Hold a 20 g laser rangefinder, 20 × 28 × 30 mm, so that it looks down past the edge of a drone's frame. Coordinates run x to port and y aft from the frame's centre, z from the lower plate's top: the rangefinder is centred at (37, -56) from z = 1 to 31, and its lead leaves on top through a 6 mm gland. The upper plate's underside is at z = 25, with an opening outside x = 26.7 from y = -74.6 to -37.4, the lower plate has one outside x = 26 from y = -70.3 to -41.7, and both plates have 3.4 mm holes at (34, -78) and (34, -22). An autopilot ends at x = 22 and its USB socket, at y = -32 and z = 11.5, must stay reachable; the shell begins at x = 48. Landings reach 3 g, and 20 are needed a year.

At 3 g the rangefinder weighs only 0.6 N, so access and fit decide the shape. I print it in PLA, lying on its inner wall, with a low support under the arch.

The frame is 64 mm long, 17 mm deep and fills the 25 mm between the plates. At each end a 2.3 mm pilot hole runs right through, for a thread-forming 2.9 mm screw from above and one from below.

The bay is 28.6 mm long, which leaves 0.3 mm at each end of the rangefinder. Behind it is a 2 mm wall to which it is taped. The rangefinder is taller than the space between the plates, so an arch with 3.7 mm sides rises through the upper plate's opening to z = 36. A 7 mm slot in its crown lets the lead slip in from the side.

A 12 × 13 mm window in the rear half leaves the USB socket open to a plug.

The model, in CadQuery:

```python
"""Rangefinder mount. A frame between the plates that holds the rangefinder, with a window to the autopilot's USB socket. Here z = 0 is 13 mm above the lower plate's top."""

import cadquery as cq

CAP_TOP = 12
SADDLE_FOOT = -13
PILOT_29 = 2.3
FLOOR = SADDLE_FOOT
CEILING = CAP_TOP
LIDAR = (20, 28, 30)
LIDAR_AT = (37, -56, -12)
MOUNT_X, MOUNT_Y, MOUNT_TOP, MOUNT_WALL, MOUNT_PLAY = (25, 42), (-82, -18), 23, 4, 0.3
MOUNT_SCREWS, USB_WINDOW, USB_Y = [(34, -78), (34, -22)], (12, 13), -32

(inner, outer), (front, rear), (_, y, foot) = MOUNT_X, MOUNT_Y, LIDAR_AT
bay, back = LIDAR[1] + 2 * MOUNT_PLAY, LIDAR_AT[0] - LIDAR[0] / 2

housing = (
    cq.Workplane("YZ", origin=(inner, y, foot))
    .rect(LIDAR[1] + 2 * MOUNT_WALL, MOUNT_TOP - foot, centered=(True, False))
    .extrude(outer - inner)
    .edges("|X")
    .fillet(2)
)
usb_window = (
    cq.Workplane("YZ", origin=(inner, USB_Y, (FLOOR + CEILING) / 2))
    .rect(*USB_WINDOW)
    .extrude(outer - inner)
    .edges("|X")
    .fillet(1)
)
# the back wall ends under the upper plate, whose opening begins only at x = 26.7
plate_room = cq.Workplane(origin=(back + 2 * MOUNT_PLAY - outer, y, CEILING)).box(
    outer, rear - front, MOUNT_TOP, centered=(False, True, False)
)
lidar_bay = cq.Workplane(origin=(back, y, FLOOR)).box(
    outer, bay, foot + LIDAR[2] - FLOOR, centered=(False, True, False)
)
# slot for the rangefinder's lead
lead_slot = (
    cq.Workplane(origin=(outer, y, MOUNT_TOP))
    .slot2D(2 * (outer - LIDAR_AT[0]) + 7, 7)
    .extrude(-2 * MOUNT_WALL)
)

mount = (
    cq.Workplane("YZ", origin=(inner, front, FLOOR))
    .rect(rear - front, CEILING - FLOOR, centered=False)
    .extrude(outer - inner)
    .union(housing)
    .cut(usb_window)
    .cut(plate_room)
    .cut(lidar_bay)
    .cut(lead_slot)
    .copyWorkplane(cq.Workplane(origin=(0, 0, CEILING)))
    .pushPoints(MOUNT_SCREWS)
    .hole(PILOT_29, CEILING - FLOOR)
)

result = mount
```
